Technicians draw a 0.8 kg power module out of its bay by this part.
- Two M3 screws come forward through the module's front, 32 mm apart on a level line 4 mm above the module's underside. They reach 5 mm past the face that the handle seats on.
- Pull: 200 N straight forward, anywhere along the grip.
- It may stand out 38 mm from its seat and must not hang below the module.
- A fan blows out between the two screws and above them, so keep the air's way open.
- Bare hands, dry rooms, years of use.
- Yearly need: 100,000.

A bent rod blocks the least air and costs little: 5 mm cold-heading steel, cut, bent twice, tapped and powder coated black.

With 200 N at the middle of a 32 mm span, a simple beam sees 1,600 N·mm, and a 5 mm rod has a section modulus of 12.3 mm³. That makes 130 MPa, comfortable for this steel. At 5 mm the rod also leaves 1 mm of metal round an M3 thread, and its lower side stays 1.5 mm above the module's underside.

The centre line stands 26 mm out, so the whole is 28.5 mm deep, with 27 x 23.5 mm clear inside for a hooked finger. The bends have a centre-line radius of 5 mm, one rod diameter. The ends are tapped 8 mm deep, so the 5 mm of screw never bottoms. The threads are masked during coating.

The model, in FreeCAD:

```python
"""Handle. The origin is on the left screw's axis, seen from the front, at the face that the handle seats on.
z = 0 lies 4 mm above the module's underside; forward is -y."""

import math

import FreeCAD as App
import Part
from FreeCAD import Vector

M3 = 3
FAN_PITCH = 32
HANDLE_D, HANDLE_OUT, HANDLE_R, HANDLE_TAP = 5, 26, 5, 8

FORWARD = Vector(0, -1, 0)

bend_y = -(HANDLE_OUT - HANDLE_R)
mid = HANDLE_R * math.sqrt(0.5)
p1 = Vector(0, bend_y, 0)
p2 = Vector(HANDLE_R, -HANDLE_OUT, 0)
p3 = Vector(FAN_PITCH - HANDLE_R, -HANDLE_OUT, 0)
p4 = Vector(FAN_PITCH, bend_y, 0)
path = Part.Wire([
    Part.LineSegment(Vector(0, 0, 0), p1).toShape(),
    Part.Arc(p1, Vector(HANDLE_R - mid, bend_y - mid, 0), p2).toShape(),
    Part.LineSegment(p2, p3).toShape(),
    Part.Arc(p3, Vector(FAN_PITCH - HANDLE_R + mid, bend_y - mid, 0), p4).toShape(),
    Part.LineSegment(p4, Vector(FAN_PITCH, 0, 0)).toShape(),
])
profile = Part.Wire([Part.makeCircle(HANDLE_D / 2, Vector(0, 0, 0), FORWARD)])
handle = path.makePipeShell([profile], True, False)

for x in (0, FAN_PITCH):
    end = Vector(x, 0, 0)
    handle = handle.cut(Part.makeCylinder(M3 / 2, HANDLE_TAP, end, FORWARD))
    handle = handle.cut(Part.makeCylinder(1.25, HANDLE_TAP + 1.5, end, FORWARD))

result = handle
Part.show(result)
```
